Two of these lie across a delivery robot's frame: one carries the lid's latch between two upright posts, the other carries the lid actuator's foot on the deck. The posts are 20 mm square and 300 mm apart between centres, and an M5 screw comes through each along the beam's axis; on the deck, M4 screws come up from below at 125 mm each side of the middle. Brackets sit on the top face with M4 screws at -34, -22, 9, 34 and 46 mm from the middle on one beam and at 16 and 30 on the other, and either beam may see 550 N upward at its middle, under covers but in damp air; 200 a year.

The two places want different holes, but one piece can serve both if it has a slot instead of holes. I use stock 20 x 20 profile with 6 mm slots, in 6063-T6. M4 slot nuts take every bracket screw, and the deck's screws from below, at any position, so latch and actuator can also be shifted a little when the lid is set.

The posts leave 300 - 20 = 280 mm, which is the length. Both ends are tapped M5, 18 mm deep, in the profile's own core hole.

The worse case is the beam between the posts: 550 N in the middle of 280 mm gives 38.5 N m. The slotted section has about 750 mm³ of section modulus, so the stress is 51 MPa, less than a third of the alloy's yield. Sawing and tapping are the only work, and the aluminium needs no coating under the covers.

The model, in build123d:

```python
"""Cross beam. It runs along z from one end, so its middle lies at z = 140; its four long faces are alike."""

import math
from build123d import *

SIDES = (1, -1)
POST, POST_PORT, POST_THREAD, POSTS = 20, 4.2, 18, [(s * 150, y) for s in SIDES for y in (-218, 229)]
BEAM_L = 2 * POSTS[0][0] - POST
ADD = Mode.ADD
CUT = Mode.SUBTRACT
X, Y, Z = Vector(1, 0, 0), Vector(0, 1, 0), Vector(0, 0, 1)
FAR = 700


def pegs(spots, way, d, length, mode=ADD):
    """A cylinder from each spot along way."""
    add([Solid.make_cylinder(d / 2, length, Plane(spot, z_dir=way)) for spot in spots], mode=mode)


def holes(spots, way, d, depth):
    pegs(spots, way, d, depth, CUT)


def grown(corners, by):
    """The outline (u, v, radius) moved outward."""
    points, out = [Vector(*c[:2]) for c in corners], []
    turn = math.copysign(1, sum(a.cross(b).Z for a, b in zip(points, points[1:] + points[:1])))
    for k, corner in enumerate(corners):
        come, go = (points[k] - points[k - 1]).normalized(), (points[(k + 1) % len(points)] - points[k]).normalized()
        point = points[k] + (come + go).cross(Z) * (turn * by / (1 + come.dot(go)))
        radius = max(corner[2] + by * turn * math.copysign(1, come.cross(go).Z), 0.5) if corner[2:] and corner[2] else 0
        out.append((point.X, point.Y, radius))
    return out


def outline(corners, plane=Plane.XY):
    """A sketch through the corners (u, v) or (u, v, radius)."""
    with BuildSketch(plane) as sketch:
        with BuildLine():
            Polyline([c[:2] for c in corners], close=True)
        make_face()
        for u, v, radius in (c for c in corners if c[2:] and c[2]):
            fillet(sketch.vertices().sort_by_distance((u, v, 0))[0], radius)
    return sketch.sketch


def across(axis, at):
    """The sketch plane square to an axis: (y, z) across x, (x, z) across y, (x, y) across z."""
    return {"x": Plane.YZ.offset(at), "y": Plane.XZ.offset(-at), "z": Plane.XY.offset(at)}[axis]


def prism(corners, axis, span=(-FAR, FAR), mode=ADD, taper=0):
    """The outline extruded along an axis, from one end of span to the other."""
    way = {"x": X, "y": Y, "z": Z}[axis] * math.copysign(1, span[1] - span[0])
    face = outline(corners, across(axis, span[0])).face()
    if taper:
        end = outline(grown(corners, -abs(span[1] - span[0]) * math.tan(math.radians(taper))), across(axis, span[1])).face()
        return loft([face, end], ruled=True, mode=mode)
    return extrude(face, abs(span[1] - span[0]), way, mode=mode)


def post_section():
    """Slotted profile 20 x 20, slot 6."""
    half = POST / 2
    side = [(half, -half + 1), (half, -3), (half - 1.8, -3), (half - 1.8, -5.5), (half - 3.3, -5.5), (3.6, -2.5)]
    side += [(u, -v) for u, v in reversed(side)]
    return [(u * c - v * s, u * s + v * c) for c, s in ((1, 0), (0, 1), (-1, 0), (0, -1)) for u, v in side]


def slotted_bar(long):
    """A length of the profile, tapped M5 at both ends."""
    prism(post_section(), "z", (0, long))
    holes([(0, 0, 0)], Z, POST_PORT, long)
    holes([(0, 0, 0), (0, 0, long - POST_THREAD)], Z, 5, POST_THREAD)


with BuildPart() as beam:
    slotted_bar(BEAM_L)

result = beam.part
```
